A sprung wheel arm rocks on a bolt above a square steel tube. This part carries one end of that bolt, on one side of the tube.

Measured from the bolt's axis:

- The tube is 60 x 60 mm with 8 mm corner radii. Its own axis lies 85 mm below, and its end 60 mm ahead.
- A 12 mm pin crosses the tube on the tube's axis, 15 mm behind the bolt. Its head, 20 mm across, lies against the tube's side, and the pin is drawn by hand.
- The bolt is M12. It clamps a sleeve 59.6 mm long between two faces that stand 60 mm apart, flush with the tube's sides.
- The arm's flanges sweep everything above the axis beyond a radius of 40 mm.
- Worst load on the whole bolt: 3.0 kN away from the tube and 1.0 kN along it, shared by both ends.
- Wet and gritty.

80 a year are needed.

Half the load, 1.5 kN, pulls this ear off the tube. A flat plate against the tube's side takes that in its own plane, so I cut it from 6 mm S355 by laser and weld it on.

It tapers from 88 mm at the foot to about 52 mm at the bolt. The wide foot gives a long weld and resists the pull along the tube. It reaches down to 15 mm above the tube's axis, so 7 mm of it lies on the flat below the rounded corner. The pin's head reaches 10 mm above that axis, which leaves 5 mm under the foot: the weld there may have legs of 4 mm at most. At the hole the stress is 1500 / (40 × 6) = 6 MPa.

The sleeve is 0.4 mm shorter than the gap, so each ear must bend in by 0.2 mm when the bolt is tightened. A plain plate standing clear of the tube allows that; a gusset would prevent it. The hole is 12.3 mm, close on the bolt. The top is rounded and stays within about 27 mm of the axis, clear of the flanges.

The model, in FreeCAD:

```python
"""Pivot ear."""

import FreeCAD as App
import Part
from FreeCAD import Vector

PIVOT = (115, 85)
EAR_T = 6
EAR_R = 24
EAR_FOOT = 15


def make_pivot_ear():
    foot, top = EAR_FOOT - PIVOT[1], EAR_R
    corners = [Vector(-46, foot, 0), Vector(42, foot, 0), Vector(20, top, 0), Vector(-20, top, 0)]
    ear = Part.Face(Part.makePolygon(corners + corners[:1])).extrude(Vector(0, 0, EAR_T))
    for y, radius in ((foot, 4), (top, 20)):
        edges = [e for e in ear.Edges
                 if e.BoundBox.ZLength > EAR_T / 2 and abs(e.CenterOfMass.y - y) < 1e-4]
        ear = ear.makeFillet(radius, edges)
    return ear.cut(Part.makeCylinder(12.3 / 2, EAR_T + 2, Vector(0, 0, -1)))


result = make_pivot_ear()
Part.show(result)
```
